- Waving hand on the left arm of a desk robot. It grips nothing, but may bump people, cups and the desk.
- Datum: the wrist, on the arm link's middle line and middle plane.
- Arm link: 18 mm wide, 3 mm thick, ending 10 mm ahead of the wrist.
- Shoulder axis: 93 mm behind the wrist and 128.5 mm above the floor. The arm swings 55° up and down from level.
- The robot's side wall is 15.3 mm inboard of the link's middle plane, and the hand passes beside it.
- A phone's face stands 32 mm ahead of the shoulder axis, above the body, and the raised hand must stay in front of it.
- The servo stalls at 0.16 N m.
- One a year, indoors.

Soft and light are what matter here, so the hand is black foam, 16 mm thick, laser-cut to one outline. The slot for the link is milled afterwards.

Four rounded lobes on a palm make a hand about 58 mm high. The longest reaches 46.5 mm ahead of the wrist, or 139.5 mm from the shoulder. There the stalled servo pushes with 0.16 / 0.1395 = 1.15 N. With the arm fully down, the lowest lobe stays about 12 mm above the floor. Fully up, the upper lobe stays about 5 mm in front of the phone.

The slot is 10 mm deep and 3 mm wide, and 21 mm long for the 18 mm link, which is glued in. It lies near the outer face under 1.5 mm of foam. The hand's bulk is then inboard, 2.3 mm clear of the side wall.

The model, in CadQuery:

```python
"""Left hand. The origin lies in the wrist, in the hand's outer face, 3 mm outboard of the link's middle plane; x points ahead, y up and z inboard."""

import cadquery as cq

LINK_W = 18
LINK_T = 3
HAND_T = 16
HAND_SKIN = 1.5
HAND_SLOT = 10
FINGERS = [(24, 27, 15, 55), (36, 14.5, 15, 20), (38, -1.5, 17, 0), (25, -16, 14, -35)]  # ahead of the wrist, above the link, width, angle


def hand_outline():
    """Four lobes on a palm; the origin lies in the wrist, on the link's middle line."""
    outline = cq.Sketch().polygon(
        [(0, -12), (21, -21.5), (31, -8), (28, 20), (19, 32), (0, 15), (0, -12)]
    )
    for ahead, above, width, angle in FINGERS:
        finger = cq.Location(cq.Vector(ahead, above, 0), cq.Vector(0, 0, 1), angle)
        outline.push([finger]).circle(width / 2).reset()
        outline.push([finger * cq.Location(cq.Vector(-6, 0, 0))]).rect(12, width).reset()
    return outline.clean()


side = 1

slot = (
    cq.Workplane("YZ")
    .center(0, HAND_T / 2 - side * (HAND_T / 2 - HAND_SKIN - LINK_T / 2))
    .slot2D(LINK_W + LINK_T, LINK_T)
    .extrude(HAND_SLOT)
)

result = cq.Workplane("XY").placeSketch(hand_outline()).extrude(HAND_T).cut(slot)
```
